Needed: 300 a year of a cover for a swinging arm that measures pH and conductivity in a laboratory analyser. It hides the measuring unit, tubes and leads from splashes and fingers, and comes off for service.

Datum: the arm's shaft axis, at the underside of its beam; x runs along the arm.
- The beam is 10 thick, 16 in radius at the shaft and 10 at the needle, 175 away. It has 2.5 mm holes at x 30 and 147.
- The measuring unit fills x 50 to 137, 14 to each side, up to 48 high. Its pump and electrodes reach 66.
- The needle's tube fitting reaches 32 high and 15 from the needle.
- The hood leaves 40 to each side of the centreline and 100 above the datum, but from x 125 on a bracket inside it leaves only 34 on one side.
- The arm swings at 180°/s and lifts at 250 mm/s. The cover carries no other load.

The cover needs a clean outside, a thin wall and fixing points deep inside, so it is moulded in ABS with a 2 mm wall. At 300 a year the tool is a real cost, accepted for a part in plain view.

In plan it follows the arm: 34 mm radius at the shaft and 30 at the needle, joined by straight sides. It runs from 2 below the beam's underside to 78 above. The inner roof is at 76, which leaves 10 over the pump for bent tubes. The sides lean 3° for release, and the top edge is rounded by 12.

Two posts hang from the roof and rest on the beam at x 30 and 147, just outside the measuring unit. Their 1.75 mm pilots are 9 deep, for 2.2 mm tapping screws from below, so no screw shows. The posts are 66 long and 6 across. Bosses of that length, moulded on, would have to taper by 0.6° a side: even from a slim 4.6 at the tip they would be solid and 6 across at the roof, three times its wall, and leave sink marks in the top, which should be clean. So the posts are turned from ABS rod and solvent-welded into rings moulded on the roof. The rings are 8 high and 1.2 thick at the root, 0.6 of the roof's wall, the usual limit for a clean face. ABS cement, brushed thinly on the posts' sides, fills the 0.1 round them. While it sets, a jig holds the pilots 117 apart, as the beam's holes are, because the screws have only 0.15 to spare all round in those holes.

The part in build123d (millimetres):

```python
"""Electrode cover."""

import math
from build123d import *

UP = (0, 0, 1)
CUT = Mode.SUBTRACT


def tan(degrees):
    return math.tan(math.radians(degrees))


def polar(r, degrees, about=(0, 0)):
    return about[0] + r * math.cos(math.radians(degrees)), about[1] + r * math.sin(math.radians(degrees))


def outline(corners):
    """A flat face through the corners; a third number rounds that corner."""
    with BuildSketch() as shape:
        area = sum(a[0] * b[1] - a[1] * b[0] for a, b in zip(corners, [*corners[1:], corners[0]]))
        Polygon(*[c[:2] for c in (corners if area > 0 else corners[::-1])], align=None)
        for u, v, r in (c for c in corners if len(c) > 2 and c[2]):
            fillet(shape.vertices().sort_by_distance((u, v, 0))[0], r)
    return shape.sketch


def turned(profile, mode=Mode.ADD, at=(0, 0)):
    """Revolves a profile of (radius, z) about an upright axis."""
    revolve(Pos(*at) * Plane.XZ.location * outline(profile), Axis((*at, 0), UP), mode=mode)


def tapered(r0, r1, length):
    """Two circles, the second length along x, and what lies between their tangents."""
    lean = math.degrees(math.acos((r0 - r1) / length))
    first, second = [polar(r0, side * lean) for side in (1, -1)], [polar(r1, side * lean, (length, 0)) for side in (1, -1)]
    with BuildSketch() as shape:
        with BuildLine():
            ThreePointArc(first[0], (-r0, 0), first[1])
            Line(first[1], second[1])
            ThreePointArc(second[1], (length + r1, 0), second[0])
            Line(second[0], first[0])
        make_face()
    return shape.sketch


ELECTRODE_REACH = 175
BEAM_T = 10
SKIN = 2  # the wall
COVER_PILOT = 1.75
POST_D, RING_T, RING_H = 6, 1.2, 8  # rings of 0.6 of the wall leave the top clean


def cover_screws(reach):
    return [(30, 0), (reach - 28, 0)]


ELECTRODE_COVER = (ELECTRODE_REACH, 34, 30, 80, 12, 3)


def arm_cover_body(depth, reach, rear_r, nose_r, height, edge_r, lean):
    """Its origin is the beam's."""
    with BuildPart() as body:
        extrude(Pos(0, 0, -2) * tapered(rear_r - depth, nose_r - depth, reach), amount=height - depth, taper=lean)
        fillet(body.faces().sort_by(Axis.Z)[-1].edges(), edge_r - depth)
    return body.part


def screw_posts(points, pilot, low, roof):
    """Turned posts, cemented into rings that are moulded on the roof."""
    # Posts and rings are drawn 1 into the roof, to make one solid; the cement between them is left off
    r, mouth = POST_D / 2, roof - 1 - RING_H
    bore, lean = r + 0.05, (roof - mouth) * tan(0.6)
    for at in points:
        turned([(bore + lean, mouth), (bore + RING_T - lean, mouth), (bore + RING_T, roof), (bore, roof)], at=at)
        turned([(0, low), (r, low), (r, roof), (0, roof)], at=at)
        turned([(0, low), (pilot / 2, low), (pilot / 2, low + 9), (0, low + 9)], CUT, at)


sizes = ELECTRODE_COVER

reach, roof = sizes[0], sizes[3] - 3
with BuildPart() as cover:
    add(arm_cover_body(0, *sizes))
    add(arm_cover_body(SKIN, *sizes), mode=CUT)
    screw_posts(cover_screws(reach), COVER_PILOT, BEAM_T, roof)

result = cover.part
```
